The top board of a tall kitchen hutch. It also ties the cabinet to the wall. Datum: rear edge and centre line.

- Sides: 22 thick, inner faces 704 apart, 315 deep. Connector bolts go up into the board 360 from the centre, at 50 and 245; 8 mm dowels at 82 and 213.
- A 3 mm back, its front face at 13, rises 5 mm into the board.
- A moulding below, 762 wide, with its front at 327. Screws at 288, 100 and 300 each side of centre, bite 9.
- Two wall angles on the upper face, 300 each side of centre. Screws at 25 and 45 bite 12.5.
- Worst load: 125 N forward through the angles, perhaps all on one.
- The front and ends show, and should step out evenly over the moulding.
- Yearly need: 5,000.

A board of 785 x 338.5 steps out 11.5 mm beyond the moulding at the front and both ends. Nothing stands on it, so the fittings set its thickness. The bolt and dowel holes are 12 deep and the screw pilots 13. In 16 mm MDF that leaves 4 and 3 mm, so nothing breaks through the other face.

If one angle takes the whole 125 N, each of its two screws carries about 63 N, mostly sideways, which is light for a 12.5 mm bite.

The back's groove is 3.6 wide and 6 deep. It stops 8 mm past the sides' inner faces, so their ends cover it and it never shows at the overhang. The router bores, grooves and cuts out from the underside. Then the board is turned for the angles' pilots and a 1 mm chamfer round the upper edges, which keeps the coat from chipping.

The model, in FreeCAD:

```python
"""Top."""

import FreeCAD as App
import Part
from FreeCAD import Vector

WIDTH = 785
SIDE, BOARD = 22, 16
EASE = 1  # chamfer on the doors, and on the front and upper edges that show
HUTCH_W, HUTCH_D = 748, 315  # the depth takes a 280 mm dinner plate behind the shut doors
HUTCH_IN = HUTCH_W - 2 * SIDE
CROWN_W = 762
CROWN_NOSE = 12
CROWN_IN = 42
CROWN_SCREW_X, CROWN_SCREW_EDGE = (-300, -100, 100, 300), 15
TOP_D = HUTCH_D + CROWN_NOSE + (WIDTH - CROWN_W) / 2
BRACKET_X = 300
BRACKET_SCREW_Y = (-25, -45)
BACK_Y = 13  # every back's front face, from the rear edge
GROOVE_W = 3.6
GROOVE_DEPTH = 6
GROOVE_Y = GROOVE_W / 2 - BACK_Y
PITCH = 32
CAM_REAR = 50
CAM_FRONT = 70
BOLT_HOLE = 5
FACE_DEPTH = 12
DOWEL_TIGHT = 7.75
PILOT = 2.5
PILOT_DEPTH = 13
CAM_FITTING_AXIS = 8.0  # bolt's axis below the board's face
HANDS = (-1, 1)


def stations(depth):
    return (-CAM_REAR, -1), (CAM_FRONT - depth, 1)


JOINT_X = HUTCH_IN / 2 + CAM_FITTING_AXIS
BOLTS = [(s * JOINT_X, y) for s in HANDS for y, way in stations(HUTCH_D)]
DOWELS = [(s * JOINT_X, y + way * PITCH) for s in HANDS for y, way in stations(HUTCH_D)]
CROWN_SCREWS = [(x, CROWN_IN - HUTCH_D - CROWN_SCREW_EDGE) for x in CROWN_SCREW_X]
BRACKET_SCREWS = [(s * BRACKET_X, y) for s in HANDS for y in BRACKET_SCREW_Y]


def drill(points, diameter, depth, z=0):
    return [Part.makeCylinder(diameter / 2, depth, Vector(x, y, z)) for x, y in points]


def back_groove(inside):
    """The stopped groove in an underside that takes a back's top edge."""
    x = inside / 2 + GROOVE_DEPTH
    r = GROOVE_W / 2
    front, rear = GROOVE_Y - r, GROOVE_Y + r
    outline = Part.Wire([
        Part.makeLine(Vector(-x, front, 0), Vector(x, front, 0)),
        Part.Arc(Vector(x, front, 0), Vector(x + r, GROOVE_Y, 0), Vector(x, rear, 0)).toShape(),
        Part.makeLine(Vector(x, rear, 0), Vector(-x, rear, 0)),
        Part.Arc(Vector(-x, rear, 0), Vector(-x - r, GROOVE_Y, 0), Vector(-x, front, 0)).toShape(),
    ])
    return Part.Face(outline).extrude(Vector(0, 0, GROOVE_DEPTH))


top = Part.makeBox(WIDTH, TOP_D, BOARD, Vector(-WIDTH / 2, -TOP_D, 0))
upper_edges = [e for e in top.Edges if e.CenterOfMass.z > BOARD - EASE / 2]
top = top.makeChamfer(EASE, upper_edges)
top = top.cut(
    [back_groove(HUTCH_IN)]
    + drill(BOLTS, BOLT_HOLE, FACE_DEPTH)
    + drill(DOWELS, DOWEL_TIGHT, FACE_DEPTH)
    + drill(CROWN_SCREWS, PILOT, PILOT_DEPTH)
    + drill(BRACKET_SCREWS, PILOT, PILOT_DEPTH, z=BOARD - PILOT_DEPTH)
)

result = top
Part.show(result)
```
